This is the first gear behind each of a robot's two drive motors, and must turn five times for each turn of the gear that it drives. That gear has 40 teeth of module 1, 20 degree pressure angle and a profile shift of -0.3; its axis is 24 mm from the motor's, and its teeth lie from 6.7 to 10.5 mm in front of the motor's mounting face. The motor's knurled 2 mm shaft ends 8.0 mm in front of that face, turns at up to 6,700 rpm and stalls at 3.9 mN m, and motor and pinion are fitted as one through a 10.6 mm hole in the wall that the motor is screwed to, which is 1.5 mm thick. It runs greased but open, and two are needed.

A ratio of 5 on 24 mm centres gives 8 teeth. The mating gear's shift of -0.3 calls for +0.3 here, which keeps the centres at 24 mm and leaves a stronger root. The root is 6.1 mm across, with 2 mm of material round the bore.

The shaft reaches only 1.3 mm into the mating gear's width, too little to hold a pinion. I therefore make it 7.6 mm long, from 2.9 to 10.5 mm in front of the motor. The shaft then holds it over nearly 5 mm, and the teeth still cover the whole gear. The bore is 1.95 mm, so that the knurl bites in.

The tips are kept to 10.3 mm, which passes the 10.6 mm hole with 0.15 mm all round. At a stall the teeth carry 3.9 / 4 = 1 N, so acetal is strong enough, and it runs quietly. The piece is turned, drilled and hobbed.

The model, in OpenSCAD:

```openscad
// Motor pinion, along z. The origin is its middle, 6.7 mm in front of the motor's mounting face; the countersunk end, at +z, faces the motor.

$fn = 96;

WIDE_LEAD_IN = 0.6;
SINK_ANGLE = 120;
MODULE = 1;
PRESSURE_ANGLE = 20;
BACKLASH = 0.12;
SHIFT = 0.3;  // gives the pinions a rim round their axle
PINION = 8;  // teeth
PINION_TIP_D = 10.3;
MOTOR_PINION_L = 7.6;
MOTOR_PINION_BORE = 1.95;  // the motor's knurl bites into it
MOTOR_PINION_SINK_D = MOTOR_PINION_BORE + 2 * WIDE_LEAD_IN;
FLANK_STEPS = 8;  // facets between two points of a flank
eps = 0.01;

function polar(radius, angle) = radius * [cos(angle), sin(angle)];

function turned(p, angle) =
    [p.x * cos(angle) - p.y * sin(angle), p.x * sin(angle) + p.y * cos(angle)];

function reversed(list) = [for (i = [len(list) - 1 : -1 : 0]) list[i]];

// The points of an arc, without its ends.
function arc(r, from, to) =
    let (n = max(2, ceil((to - from) * $fn / 360)))
    [for (i = [1 : n - 1]) polar(r, from + (to - from) * i / n)];

// The tangent at the start of a cubic through four points, from the chords' slopes s and lengths h.
function end_tangent(s, h) =
    let (
        c0 = (s[1] - s[0]) / (h[0] + h[1]),
        c1 = (s[2] - s[1]) / (h[1] + h[2]),
        d = (c1 - c0) / (h[0] + h[1] + h[2])
    )
    s[0] - h[0] * (c0 - (h[0] + h[1]) * d);

// Relaxes the inner tangents m until the curvature is continuous.
function smooth_tangents(s, h, m, rounds = 40) =
    rounds == 0 ? m :
    let (last = len(m) - 1)
    smooth_tangents(s, h, [
        for (i = [0 : last])
            i == 0 || i == last ? m[i] :
            (3 * (h[i] * s[i - 1] + h[i - 1] * s[i]) - h[i] * m[i - 1] - h[i - 1] * m[i + 1])
                / (2 * (h[i - 1] + h[i]))
    ], rounds - 1);

// A smooth cubic curve through the points p.
function spline(p) =
    let (
        last = len(p) - 1,
        h = [for (i = [0 : last - 1]) norm(p[i + 1] - p[i])],
        s = [for (i = [0 : last - 1]) (p[i + 1] - p[i]) / h[i]],
        first_guess = concat(
            [end_tangent(s, h)],
            [for (i = [1 : last - 1]) s[i]],
            [end_tangent(reversed(s), reversed(h))]
        ),
        m = smooth_tangents(s, h, first_guess)
    )
    concat([
        for (i = [0 : last - 1], j = [0 : FLANK_STEPS - 1])
            let (u = j / FLANK_STEPS, v = 1 - u)
            (1 + 2 * u) * v * v * p[i] + u * v * v * h[i] * m[i]
                + u * u * (3 - 2 * u) * p[i + 1] - u * u * v * h[i] * m[i + 1]
    ], [p[last]]);

function involute_angle(a) = tan(a) - a * PI / 180;

// Half a tooth's angle at radius r: the involute, or the root curve that the hob leaves.
function half_tooth(r, teeth, shift) =
    let (
        pitch_r = MODULE * teeth / 2,
        root_r = MODULE * (teeth / 2 - 1.25 + shift),
        flank = acos(min(pitch_r * cos(PRESSURE_ANGLE) / r, 1)),
        involute = (MODULE * (PI / 2 + 2 * shift * tan(PRESSURE_ANGLE)) - BACKLASH) / (2 * pitch_r)
            + involute_angle(PRESSURE_ANGLE) - involute_angle(flank),
        corner = MODULE * (PI / 4 - 1.25 * tan(PRESSURE_ANGLE)) + BACKLASH / 2,
        run = sqrt(max(r * r - root_r * root_r, 0)),
        root = PI / teeth - corner / pitch_r - abs(atan(run / root_r) * PI / 180 - run / pitch_r)
    )
    min(involute, root) * 180 / PI;

// A spur gear blank with a tooth on +x.
module toothed(teeth, shift, wide, tip_d) {
    root_r = MODULE * (teeth / 2 - 1.25 + shift);
    tip_r = tip_d / 2;
    step = 360 / teeth;
    radii = [for (f = [0, 0.08, 0.25, 0.45, 0.65, 0.83, 1]) root_r + (tip_r - root_r) * f];
    root_a = half_tooth(root_r, teeth, shift);
    tip_a = half_tooth(tip_r, teeth, shift);

    rising = spline([for (r = radii) polar(r, -half_tooth(r, teeth, shift))]);
    falling = [for (p = reversed(rising)) [p.x, -p.y]];
    tooth = concat(
        rising,
        arc(tip_r, -tip_a, tip_a),
        falling,
        arc(root_r, root_a, step - root_a)
    );

    linear_extrude(height = wide, center = true)
        polygon([for (k = [0 : teeth - 1], p = tooth) turned(p, k * step)]);
}

// The tool that countersinks a hole to that diameter, in a face that looks up from z = 0.
module sink(d) {
    depth = d / 2 / tan(SINK_ANGLE / 2);
    translate([0, 0, -depth])
        cylinder(h = depth + eps, r1 = 0, r2 = d / 2 + eps * tan(SINK_ANGLE / 2));
}

difference() {
    toothed(PINION, SHIFT, MOTOR_PINION_L, PINION_TIP_D);
    cylinder(h = MOTOR_PINION_L + 2 * eps, d = MOTOR_PINION_BORE, center = true);
    translate([0, 0, MOTOR_PINION_L / 2])
        sink(MOTOR_PINION_SINK_D);
}
```
